On top of a grinder's cross slide, a post takes the push and pull of the link that drives the slide.

- Slide: iron, 27 mm thick at this place, with a 16 mm hole for the post.
- Link pin: 12 mm diameter, level, 25 above the slide's top, at right angles to the stroke.
- Link end: 15 thick, with a radius of 18 round the pin. It swings a few degrees.
- Load: 300 N along the stroke, reversing up to 48 times a minute.
- The post must not work loose or turn, and nothing may come out below the slide, where a way runs.
- Coolant mist.
- Production: 20 a year.

The load acts 25 mm above the slide, so the post sees 300 x 25 = 7,500 N mm at its foot. I use a fork on a pressed spigot, milled from bright C45 flat.

The spigot is ground to 16.03 mm for a press fit and is 20 long, so it ends 7 mm short of the slide's underside. If it took the whole moment alone, the stress at its full diameter would be 7,500 / 402 = 19 MPa, low for C45 even when it reverses. The fork's flat sole, 44 x 30 mm, also rests on the slide and shares it.

A sharp end would shave the hole, and in a plain corner the grinding wheel would leave a fillet under the sole that keeps it off the slide. So the spigot's end has a lead-in 2 mm long at 15 degrees to the axis, and the corner under the sole a relief 2 mm wide and 15.4 mm in diameter. Between them 16 mm of the spigot grip the hole. The stress in the relief is 7,500 / 359 = 21 MPa, still low.

The slot is 16 wide, for a link of 15. Its floor lies 19 below the pin, which clears the link's radius by 1 mm and leaves 6 mm of steel above the sole. Each cheek is 14 mm thick, long enough to grip a pressed pin.

Against the coolant mist the post is painted, all but the spigot, the sole and the pin's holes.

CAD program (build123d, mm):

```python
"""Link post. The origin is on the link pin's axis, in the middle of the slot: x runs along the pin, y along the stroke and z up. The slide's top is at z = -25."""

from math import radians, sin, tan
from build123d import *

X = Vector(1, 0, 0)
Z = Vector(0, 0, 1)
ADD = Mode.ADD
CUT = Mode.SUBTRACT
TIGHT = 0.03
AXIS_Z = 1162
TABLE_Z = -49
ROCKER = Vector(255, 272, 915)
PIN_BUSH = (12, 16, 15)
CLEVIS_HALF = 22
LINK_POST = Vector(ROCKER.X, 100, 1138)


def facing(point, way):
    """The plane at point that looks along way; its y is up unless way is upright."""
    way = Vector(way).normalized()
    return Plane(Vector(point), X if abs(way.Z) > 0.999 else Z.cross(way), way)


def closed(arcs):
    """The wire through (start, middle, end) arcs, or single points, with straight lines between."""
    edges = []
    for arc, following in zip(arcs, arcs[1:] + arcs[:1]):
        if len(arc) == 3:
            edges.append(Edge.make_three_point_arc(*arc))
        if (arc[-1] - following[0]).length > 1e-6:
            edges.append(Edge.make_line(arc[-1], following[0]))
    return Wire(edges)


def corner(before, point, after, r):
    if not r:
        return (point,)
    a, b = (before - point).normalized(), (after - point).normalized()
    half = radians(a.get_angle(b)) / 2
    return point + a * (r / tan(half)), point + (a + b).normalized() * (r / sin(half) - r), point + b * (r / tan(half))


def outline(corners):
    """A face from corners (u, v) or (u, v, radius)."""
    points = [Vector(*c[:2]) for c in corners]
    return Face(closed([corner(points[k - 1], points[k], points[(k + 1) % len(points)], sum(c[2:])) for k, c in enumerate(corners)]))


def rect(u, v, r=0):
    return outline([(u[0], v[0], r), (u[1], v[0], r), (u[1], v[1], r), (u[0], v[1], r)])


def disc(d, u=0, v=0):
    return Face(Wire.make_circle(d / 2, Plane((u, v, 0))))


def both(size):
    return -size, size


def prism(faces, axis, span, mode=ADD):
    """Extrudes along X (u, v = y, z), Y (x, z) or Z (x, y) over span."""
    plane = Plane.YZ if axis.X else Plane.XZ if axis.Y else Plane.XY
    faces = faces if isinstance(faces, list) else [faces]
    extrude([Pos(axis * span[0]) * (plane * f) for f in faces], span[1] - span[0], dir=axis, mode=mode)


def block(x, y, z, mode=ADD, r=0):
    prism(rect(x, y, r), Z, z, mode)


def boss(d, points, way, length, mode=ADD):
    points = points if isinstance(points, list) else [points]
    extrude([facing(p, way) * disc(d) for p in points], length, dir=way, mode=mode)


def holes(d, points, way, depth):
    boss(d, points, way, depth, CUT)


sole = AXIS_Z + TABLE_Z - LINK_POST.Z
with BuildPart() as p:
    prism(outline([(-15, sole), (15, sole), (15, 15, 15), (-15, 15, 15)]), X, both(CLEVIS_HALF))
    boss(15.4, (0, 0, sole), -Z, 2)  # relief for the grinding wheel
    boss(16 + TIGHT, (0, 0, sole - 2), -Z, 16)
    add(Solid.make_cone((16 + TIGHT) / 2, (16 + TIGHT) / 2 - 2 * tan(radians(15)), 2, facing((0, 0, sole - 18), -Z)))  # lead-in for pressing
    block(both(8), both(15), (-19, 15), CUT)
    holes(PIN_BUSH[0], (-CLEVIS_HALF, 0, 0), X, 2 * CLEVIS_HALF)

result = p.part
```
